This part joins a robot's last wrist to the hub of its force sensor. We build 1,500 a year.

Zero is the seam's face. The wrist's flange has sixteen radial teeth between R43 and R47, 1.5 mm high, 6.5 mm wide at the face (one, at 0°, is 8.5 mm), with flanks at 30° to it. A steel V-clamp with 45° faces draws the seam together with 16 kN. It needs a rim of R47, 3 mm wide, a neck of R44 and free room out to 8 mm, where a rubber band's bead needs a shoulder from R56 to R58.

The sensor's hub stands at 13 mm: bore 20 mm, six M6 threads on a 36 mm circle, the first at 30°, and a 3 mm pin at 0°. The measuring side must stay untouched but for a soft foam seal, R52 to R56, that pushes with some 15 N. Its face over the foam stands at 12.5 mm, outside R53. Its skirt ends at 11 mm, outside R56.5, and screw heads hang down to 14 mm.

The load is 300 N at 170 mm. A cable plug passes a 14 mm hole on the axis.

The load's 51 Nm bends the neck with under 2 MPa. The clamp's 16 kN on narrow 45° faces asks more, so the part is turned in 7075-T6, and its recesses and holes are milled.

The rim has V-shaped recesses that the teeth fill on their flanks, and one is wider to fix the angle. The clamp face runs into the wall behind it in a single round of 1.5 mm.

From below, a bore of R38 is 7 mm deep and takes the heads of the six M6 screws. The floor over it is 6 mm thick. A pilot 2.5 mm high centres the hub with 0.025 mm a side, and a 3.4 mm hole takes the pin with play. The cable has a 16 mm hole.

The brim of R58 takes the band's bead, so that its push never reaches the sensor. It ends at 10.5 mm, 0.5 mm short of the skirt, and the top at 13 mm stays 1 mm under the screw heads.

The part in FreeCAD (millimetres):

```python
"""Sensor base."""

import math

import FreeCAD as App
import Part
from FreeCAD import Vector

LEAD_IN = 0.5
EDGE = 0.3
SLIP = 0.025  # a side, off the pilot for the force sensor
CLEARANCE = {2.5: 2.9, 3: 3.4, 4: 4.5, 5: 5.5, 6: 6.6, 8: 8.5, 10: 11}
DOWEL_D = 3
DOWEL_PLAY = 0.4


class Coupling:
    """A toothed flange seated in a recessed one, under a V-clamp and a rubber band."""

    def __init__(self, band, ridge, neck, bore, teeth, tooth_width):
        self.band = band  # width, without the overhang
        self.ridge = ridge  # radius of the flange's tip
        self.neck = neck
        self.bore = bore
        self.teeth = teeth
        self.tooth_width = tooth_width

    @property
    def land(self):
        return self.band / 2 - NECK_LENGTH - (self.ridge - self.neck)


SMALL_SEAM = Coupling(band=16, ridge=47, neck=44, bore=38, teeth=16, tooth_width=6.5)
NECK_LENGTH = 2
ROOT_R = 1.5  # one round from clamp face to wall
TOOTH_FLANK = 30  # from the flange's face
KEY_TOOTH = 2  # one tooth is wider by this, and clocks the seam
PILOT = 2.5
TOOL_R = 58
SENSOR_Z = 13
SENSOR_BORE = 10
SENSOR_R = 53
SENSOR_BRIM_Z = 10.5
SENSOR_SPIGOT = SENSOR_R - 1
HUB_SCREWS = 6
HUB_SCREW_R = 18
HUB_SCREW_Z = 7
UP = Vector(0, 0, 1)


def polar(r, angle, z=0):
    return Vector(r * math.cos(math.radians(angle)), r * math.sin(math.radians(angle)), z)


def around(count, start=0):
    return [start + 360 * k / count for k in range(count)]


def tan(angle):
    return math.tan(math.radians(angle))


def section(profile):
    """A face from corners (r, z), (r, z, chamfer) or (r, z, 0, radius)."""
    points = [Vector(corner[0], 0, corner[1]) for corner in profile]
    corners = []
    for k, (r, z, *eased) in enumerate(profile):
        point = points[k]
        if not eased:
            corners.append((point, point, None))
            continue
        back = (points[k - 1] - point).normalize()
        ahead = (points[(k + 1) % len(points)] - point).normalize()
        if len(eased) == 1:
            start, end = point + back * eased[0], point + ahead * eased[0]
            edge = Part.LineSegment(start, end).toShape()
        else:
            radius = eased[1]
            half = back.getAngle(ahead) / 2
            setback = radius / math.tan(half)
            start, end = point + back * setback, point + ahead * setback
            middle = point + (back + ahead).normalize() * (radius / math.sin(half) - radius)
            edge = Part.Arc(start, middle, end).toShape()
        corners.append((start, end, edge))

    edges = []
    for k, (start, end, edge) in enumerate(corners):
        edges.append(Part.LineSegment(corners[k - 1][1], start).toShape())
        if edge:
            edges.append(edge)
    return Part.Face(Part.Wire(edges))


def turned(profile):
    """Revolves a profile about the z axis."""
    return section(profile).revolve(Vector(0, 0, 0), UP, 360)


def rooted_ridge(c, face=0):
    """A flange's outline where a wall follows at once: the clamp face runs into it in one round."""
    return [(c.ridge, face), (c.ridge, c.land), (c.neck - NECK_LENGTH, c.band / 2, 0, ROOT_R)]


def tooth_widths(c):
    return [(angle, c.tooth_width + KEY_TOOTH * (angle == 0)) for angle in around(c.teeth)]


def vees(c):
    """Radial V-bars whose tips point to +z: the flanks of recesses and teeth."""
    bars = []
    for angle, width in tooth_widths(c):
        half = width / 2 + LEAD_IN / tan(TOOTH_FLANK)
        r = c.bore - 2
        corners = [Vector(r, -half, -LEAD_IN), Vector(r, half, -LEAD_IN), Vector(r, 0, width / 2 * tan(TOOTH_FLANK))]
        triangle = Part.Face(Part.makePolygon(corners + corners[:1]))
        bar = triangle.extrude(Vector(c.ridge - c.bore + 3, 0, 0))
        bars.append(bar.rotated(Vector(0, 0, 0), UP, angle))
    return bars


def hub_spots(z):
    return [polar(HUB_SCREW_R, a, z) for a in around(HUB_SCREWS, 30)]


def sensor_base_profile():
    c, pilot = SMALL_SEAM, SENSOR_BORE - SLIP
    outside = [
        *rooted_ridge(c), (TOOL_R, c.band / 2, EDGE), (TOOL_R, SENSOR_BRIM_Z, EDGE), (SENSOR_SPIGOT, SENSOR_BRIM_Z),
        (SENSOR_SPIGOT, SENSOR_Z, EDGE), (pilot, SENSOR_Z), (pilot, SENSOR_Z + PILOT, LEAD_IN)
    ]
    return [
        *outside, (SENSOR_BORE - 2, SENSOR_Z + PILOT, EDGE), (SENSOR_BORE - 2, HUB_SCREW_Z, 1), (c.bore, HUB_SCREW_Z), (c.bore, 0)
    ]


def sensor_base_holes():
    floor = SENSOR_Z - HUB_SCREW_Z
    holes = [Part.makeCylinder(CLEARANCE[6] / 2, floor, spot, UP) for spot in hub_spots(HUB_SCREW_Z)]
    dowel = Part.makeCylinder((DOWEL_D + DOWEL_PLAY) / 2, floor, Vector(HUB_SCREW_R, 0, HUB_SCREW_Z), UP)
    return [*holes, dowel]


base = turned(sensor_base_profile())
base = base.cut(vees(SMALL_SEAM))
base = base.cut(sensor_base_holes())

result = base
Part.show(result)
```
